This column carries the left end of a robot's bridge and hides the lines that run up to it. Take x outward from the base's side face, y back from the machine's front and z up from the bench.

The column stands against the side face. M8 screws come through from inside at y 574 and 626, z 50 and 120, with 6 mm dowels at the same y and z 85. The beam rests on top at z 401. It has M6 screws at x 12.5, y 574 and 626, and slips over a 4 mm dowel at x 4.5, y 574. One M8 and one M6 screw, each on a serrated washer, carry the earth from the base through the column to the beam.

Nine cables and tubes, 3 to 5 mm thick, enter at y 600, z 86 through a 38 × 40 opening in the base. They leave through the top between y 580 and 620. An air regulator begins at y 644.

The accelerating head pushes the beam sideways, 60 N per column at z 445, and adds up to 105 N of weight. Indoor use; 600 a year.

The column must be stiff sideways, hollow for the lines and solid where the screws go. An extrusion in 6063-T6 gives all three: 25 × 110 mm outside, with three hollows and two 12 mm webs.

The webs stand at y 574 and 626, so the M8 threads from the side and the M6 threads from the top all cut into solid metal. The hollow between them is 40 × 19 mm and takes the nine lines. They enter it through a milled window, 38 × 50 mm.

The second moment of area is 97,500 mm⁴. From the upper bolts to the beam are 281 mm, so 60 N bends a free-standing column by 60 × 281³ / (3 × 69,000 × 97,500) = 0.07 mm. A beam that keeps the top upright cuts that to a quarter.

The top is milled square in the set-up that reams the dowel holes, because it sets the beam's height and angle. The column is then anodised with its threads and dowel holes plugged: the threads must stay bare to carry the earth, and the film would narrow the reamed holes.

The part in FreeCAD (millimetres):

```python
"""Left column. Here x = 0 is the middle of its thickness and x points inward, so the base's side face is at x = 12.5; y and z are as in the brief."""

import FreeCAD as App
import Part
from FreeCAD import Vector

EX, EZ = Vector(1, 0, 0), Vector(0, 0, 1)
BOTH = (-1, 1)
PITCH = {3: 0.5, 4: 0.7, 5: 0.8, 6: 1, 8: 1.25}  # ISO metric coarse
DOWEL_FIT = 0.02  # an m6 dowel's hole is reamed so much under size where it is pressed in, and over size where it slips in
PIN_D = 4
PIN_HOLE = 10
COLUMN_THICK, COLUMN_FRONT, COLUMN_REAR, COLUMN_BOTTOM = 25, 530, 640, 20
COLUMN_WEBS, COLUMN_WEB, COLUMN_BOLT_Z, COLUMN_DOWEL_Z = (574, 626), 12, (50, 120), 85
DUCT_Y, DUCT_WINDOW, DUCT_RADIUS, DUCT_Z = 600, (38, 40), 7, 86  # the cables' way from the base up the columns
BEAM_Z = 445
BEAM_HALF = 44
BEAM_PIN_INSET = 8


def post(points, way, d, length):
    """A cylinder from each point along way."""
    return [Part.makeCylinder(d / 2, length, Vector(*p), way) for p in points]


def reamed(points, way, d, depth):
    return post(points, -way, d, depth)


def tapped(points, way, m, depth):
    """A thread, with two pitches of its core hole beyond it."""
    pitch = PITCH[m]
    return post(points, -way, m, depth) + post(points, -way, round(m - pitch, 1), depth + 2 * pitch)


def pinned(points, way):
    """For dowels that are pressed in."""
    return reamed(points, way, PIN_D - DOWEL_FIT, PIN_HOLE)


def rounded_box(size, corner, radius, way):
    """A box from its low corner, with its edges along way rounded."""
    box = Part.makeBox(*size, corner)
    edges = [e for e in box.Edges if abs((e.Vertexes[1].Point - e.Vertexes[0].Point).dot(way)) > 1e-6]
    return box.makeFillet(radius, edges)


def column_bar():
    """The column's extrusion: three hollows, and two webs that take the bolts."""
    walls = [COLUMN_FRONT + 3, *[y + s * COLUMN_WEB / 2 for y in COLUMN_WEBS for s in BOTH], COLUMN_REAR - 3]
    height = BEAM_Z - BEAM_HALF - COLUMN_BOTTOM
    bar = rounded_box((COLUMN_THICK, COLUMN_REAR - COLUMN_FRONT, height),
                      Vector(-COLUMN_THICK / 2, COLUMN_FRONT, COLUMN_BOTTOM), 1.5, EZ)
    cuts = []
    for a, b in zip(walls[::2], walls[1::2]):
        cuts.append(rounded_box((COLUMN_THICK - 6, b - a, height),
                                Vector(-COLUMN_THICK / 2 + 3, a, COLUMN_BOTTOM), 1.5, EZ))
    for s in BOTH:
        for y in (COLUMN_FRONT + 9, COLUMN_REAR - 9):
            # the lines down its faces
            cuts.append(Part.makeBox(1.2, 1.5, height, Vector(s * COLUMN_THICK / 2 - 0.6, y - 0.75, COLUMN_BOTTOM)))
    return bar.cut(cuts)


face = COLUMN_THICK / 2
top = BEAM_Z - BEAM_HALF
window_y, window_z = DUCT_WINDOW[0], DUCT_WINDOW[1] + 10

leg = column_bar()
leg = leg.cut(rounded_box((4, window_y, window_z),
                          Vector(face - 4, DUCT_Y - window_y / 2, DUCT_Z - window_z / 2), DUCT_RADIUS, EX))

holes = tapped([(face, y, z) for y in COLUMN_WEBS for z in COLUMN_BOLT_Z], EX, 8, 15)
holes += reamed([(face, y, COLUMN_DOWEL_Z) for y in COLUMN_WEBS], EX, 6 - DOWEL_FIT, COLUMN_THICK)
holes += tapped([(0, y, top) for y in COLUMN_WEBS], EZ, 6, 15)
holes += pinned([(BEAM_PIN_INSET, COLUMN_WEBS[0], top)], EZ)
for hole in holes:
    leg = leg.cut(hole)

result = leg.removeSplitter()
Part.show(result)
```
